A robot's base axis needs a fixed stop for the day its control fails. Design the post that stands on the base plate, 115 mm from the turning axis; 300 a year.

The plate is 16 mm of ductile iron and may be drilled, tapped and reamed. Its edge lies 131 mm from the axis. A turning lug strikes the post from either side. The lug's polyurethane pads touch between 26 and 43 mm above the plate, centred about 111 mm from the axis, and each pad face leans 4.5° to the lug's own centreline, narrower toward the axis. They should land flat. The turret's underside passes 58 mm above the plate, the lug's foot 45 mm, and a pointer sweeps out to 101 mm from the axis.

The drive's peak torque of 1,020 N m must do no harm. A full-speed run-on may bend the post, but it must not come off.

Peak torque gives 1,020/0.111 = 9.2 kN, centred 34.5 mm above the plate. I use a 50 × 25 × 13 mm foot with a stem averaging 14 mm wide and 25 mm deep. Above the foot the lever is 21.5 mm, so the stem sees 9,200×21.5/(25×14²/6) ≈ 240 MPa, which C45 bears elastically. In a run-on the stem bends first, and that is the part we can afford to change.

The stem's sides taper 4.5° each, narrower toward the axis, to match the pads. The height of 44 mm covers the pads and clears the lug's foot by 1 mm.

Two M8 screws sit in counterbores beside the stem, 33 mm apart. A Ø10 dowel under the centre takes the shear. The screws clamp, and keep the post from tipping over the foot's end, 41.5 mm from the farther screw. A run-on bends the stem at about 30 kN, which pulls that screw with up to 30×34.5/41.5 ≈ 25 kN. Both must be class 12.9, good for 35 kN; class 8.8 yields at 23 kN. The root has a 2 mm radius.

The post is sawn from flat bar, and a mill cuts both shoulders. That needs no tooling beyond a fixture.

CAD program (OpenSCAD, mm):

```openscad
// Stop post. The origin is on the plate's top under the post's middle, 115 mm from the turning axis; y points away from the axis, z up.

$fn = 96;
eps = 0.01;

CLEAR_8 = 9;
POST_FOOT = [50, 25, 13];
POST_STEM = 14;
POST_ROOT = 2;
POST_TAPER = 4.5;
POST_H = 44;
POST_HOLES_APART = 33;
POST_SINK = [14, 8];  // a counterbore's diameter and depth
SHEAR_PIN = [10, 20];
PIN_SPARE = 0.5;
height = POST_H;

depth = POST_FOOT[1];
flare = depth * tan(POST_TAPER);

module foot() {
    translate([-POST_FOOT[0] / 2, -depth / 2, 0])
        cube(POST_FOOT);
}

// Wider away from the axis
module stem() {
    back = (POST_STEM + flare) / 2;
    front = (POST_STEM - flare) / 2;
    linear_extrude(height)
        polygon([[-front, -depth / 2], [front, -depth / 2], [back, depth / 2], [-back, depth / 2]]);
}

// Rounds the inside corner between the foot and the stem's +x side
module root() {
    intersection() {
        translate([POST_STEM / 2, 0, POST_FOOT[2]])
            rotate([0, 0, -POST_TAPER])
                rotate([90, 0, 0])
                    linear_extrude(depth + 2 * POST_ROOT, center = true)
                        difference() {
                            translate([-eps, -eps])
                                square(POST_ROOT + eps);
                            translate([POST_ROOT, POST_ROOT])
                                circle(POST_ROOT);
                        }
        translate([-POST_FOOT[0] / 2, -depth / 2, 0])
            cube([POST_FOOT[0], depth, height]);
    }
}

module post_holes() {
    for (x = [-POST_HOLES_APART / 2, POST_HOLES_APART / 2])
        translate([x, 0, 0]) {
            translate([0, 0, -eps])
                cylinder(d = CLEAR_8, h = POST_FOOT[2] + 2 * eps);
            translate([0, 0, POST_FOOT[2] - POST_SINK[1]])
                cylinder(d = POST_SINK[0], h = POST_SINK[1] + eps);
        }
}

module post_pin_hole() {
    translate([0, 0, -eps])
        cylinder(d = SHEAR_PIN[0], h = SHEAR_PIN[1] / 2 + PIN_SPARE + eps);
}

difference() {
    union() {
        foot();
        stem();
        root();
        mirror([1, 0, 0]) root();
    }
    post_holes();
    post_pin_hole();
}
```
